A lid must swing 100° about a hidden pivot. Datum is the pivot, x forward, z up, lid shut.

The lid's three screw bosses end at z +6, at (−27, ±5) and (−39, 0), for 2.2 screws from below. The pivot sits in two cheeks, from 9.8 to 12.2 either side of the middle, with round-ended slots 4 wide, open downward. A keeper, screwed on from below once the arm is in, closes the slots 1.95 below the pivot. Between pivot and lid stands the fixed rim of the opening, about 11 behind the pivot. The wall below it has a slot 18.4 wide, whose top, 13.7 behind the pivot and 4.4 above it, stops the open lid. Down to 21.5 below the pivot the room is free.

The worst load is 12 N at the lid's far edge, 130 from the pivot, against that stop. It runs dry, indoors, by hand. Quantity: 30,000 a year.

The fixed rim lies between pivot and lid, so a straight arm would hit it. The arm goes down from the pivot, round a quarter ring of 17 mm inner radius and up again to a flat pad under the lid. When the lid is open, the part below the pivot lies in the slot and meets its top.

Acetal suits it: it slides dry in the cheeks and bears repeated bending. Injection moulding makes arm and pins in one piece, parted in the middle plane, with one slide for the three screw holes.

The section is 18 × 4 mm, which leaves 0.2 mm a side in the slot. At the pair of screw holes 13 mm of width remains: 6 × 12 × 103 / (13 × 3.9²) = 38 MPa, against about 60 at yield. The corner under the pad, 21 mm behind the pivot, is pulled open by this load with 6 × 12 × 109 / (18 × 3.9²) = 29 MPa. A sharp corner would about triple that, to some 87 MPa, past yield. So it has a 2 mm radius, which brings the peak down to about 43 MPa and stays clear of the screw heads. The pins are 3.76 mm thick, to turn freely in the 4 mm slots, and reach through both cheeks.

The part in CadQuery (millimetres):

```python
"""Hinge arm. About its pivot."""

import math
import cadquery as cq

RIB_DRAFT = 0.75
LARGE, SMALL = 2.9, 2.2  # thread-forming screws
PASSAGE = {LARGE: 3.2, SMALL: 2.5}
PIVOT_X = 16
PIVOT_Z = 128.5
PIVOT_D = 4
NECK_R = 17
NECK_W = 18
PAD_Z, PAD_X, LID_SCREWS = 130.5, -27, [(-11, -5), (-11, 5), (-23, 0)]
CHEEK_Y = 9.8
CHEEK_T = 2.4


def sin(angle):
    return math.sin(math.radians(angle))


def cos(angle):
    return math.cos(math.radians(angle))


def tan(angle):
    return math.tan(math.radians(angle))


def polar(r, angle):
    return r * cos(angle), r * sin(angle)


def gooseneck(y):
    """The arm's side view at a distance from its middle, thinner there by its draft."""
    thin = abs(y) * tan(RIB_DRAFT)
    half, inner, outer, end = PIVOT_D / 2 - thin, NECK_R + thin, NECK_R + PIVOT_D - thin, PAD_X - PIVOT_X + thin
    under, over = PAD_Z - PIVOT_Z + thin, PAD_Z - PIVOT_Z + PIVOT_D - thin
    bend = -outer - under  # middle of the 2 mm radius under the pad, which the open lid's load pulls on
    return (
        cq.Workplane("XZ", origin=(0, y, 0))
        .moveTo(-half, 0)
        .threePointArc((0, half), (half, 0))
        .lineTo(half, half - outer)
        .lineTo(0, -outer)
        .threePointArc(polar(outer, 225), (-outer, 0))
        .threePointArc((bend + under * cos(45), under * sin(45)), (bend, under))
        .lineTo(end, under)
        .lineTo(end, over)
        .lineTo(-inner, over)
        .lineTo(-inner, 0)
        .threePointArc(polar(inner, 225), (-half, -math.sqrt(inner**2 - half**2)))
        .close()
        .val()
    )


half, pad = PIVOT_D / 2, PAD_Z - PIVOT_Z
sections = [gooseneck(y) for y in (-NECK_W / 2, 0, NECK_W / 2)]
arm = cq.Workplane(obj=cq.Solid.makeLoft(sections, True))

reach, r = CHEEK_Y + CHEEK_T + 0.5, half - 0.12
pin = cq.Workplane("XZ", origin=(0, reach, 0)).circle(r).extrude(2 * reach).faces("|Y").chamfer(0.3)

holes = (
    cq.Workplane("XY", origin=(-PIVOT_X, 0, pad - 0.5))
    .pushPoints(LID_SCREWS)
    .circle(PASSAGE[SMALL] / 2)
    .extrude(PIVOT_D + 1)
)

result = arm.union(pin).cut(holes)
```
